In a vacuum centrifuge turning at 1,400 rpm, this part joins a dish of sample tubes to the spindle, and a gloved hand lifts the dish off by it. With the dish's floor as datum, the dish is 2.5 thick with a bore of 93 and six holes for M3 on a radius of 54; the spindle comes up through it with 30 diameter to height 11 and 18 from there, narrows to 12 between heights 25 and 33, goes on at 12 above, and carries a cross pin, 3 thick and 24 long, at height 21. The drive slips at 0.5 N m, the rotor is put on blind at any angle with nothing to fasten, the rotor, without the spindle, is autoclaved at 121 °C for 20 minutes, and 2,000 are made a year.

Autoclaving rules out most cheap plastics; glass-filled polypropylene stands 121 °C, water and ethanol, and moulds the cone and the drive teeth in one shot.

The bore copies the spindle's cone, about 20° to the axis. That centres the rotor by its weight and does not wedge. Close lands above and below the cone take side loads.

Round the pin hangs a skirt with eight slots. Their mouths are wider than their pitch, so the teeth between them end in points and a pin at any angle slides into a slot. Higher up the flanks are nearly straight, 3.3 to 3.4 mm apart, so torque does not push the hub upward. At 0.5 N m each end of the pin presses with 500 / (2 × 10.5) = 24 N.

A tapered spigot centres the dish, and a 3 mm flange takes its screws. The bell's wall is about 3 mm, and a neck of 22 on top is the grip.

CAD program (CadQuery, mm):

```python
"""Rotor hub. A bell with a tapered spigot for the dish; z = 0 is the dish's floor. The cone centres it, and the lands above and below take side loads."""

import cadquery as cq

spindle_z, cone_z, cone_h, cone_r, shaft_r = 141.5, 21.5, 8, 9, 6  # the cone is too steep to wedge
dish_z = 138
dish_t = 2.5
dish_bore = 93
hub_screw_r = 54
drive_slots = 8

hub_screws = cq.Workplane("XY").polarArray(hub_screw_r, 0, 360, 6).circle(3.3 / 2).extrude(3)

on_cone = lambda r: (r + 0.02, spindle_z + cone_z - dish_z + cone_h * (cone_r - r) / (cone_r - shaft_r))
spigot, skirt = dish_bore / 2, 12.5
outside = [(spigot - 2.5, -dish_t), (spigot - 0.5, -dish_t), (spigot, 0), (59, 0), (59, 3), (45.5, 3), (27, 21), (26.5, 25), (13, 26), (11.3, 28), (11, 40), (8.6, 40), (8.4, 36)]
inside = [(shaft_r + 0.1, 36), on_cone(shaft_r + 0.15), on_cone(cone_r + 0.1), (cone_r + 0.25, skirt), (11.7, skirt), (11.9, 23), (23.5, 22), (24, 19.5), (spigot - 2.6, 0)]
hub = cq.Workplane("XZ").polyline(outside + inside).close().revolve(360, (0, 0, 0), (0, 1, 0))

# pointed teeth lead the drive pin between straight flanks, however the rotor is put on
slot = (
    cq.Workplane("YZ")
    .polyline([(-4.6, skirt), (4.6, skirt), (1.7, 17.5), (1.63, 24), (-1.63, 24), (-1.7, 17.5)])
    .close()
    .extrude(12.5, both=True)
)
for k in range(drive_slots // 2):
    hub = hub.cut(slot.rotate((0, 0, 0), (0, 0, 1), 360 * k / drive_slots))

result = hub.cut(hub_screws)
```
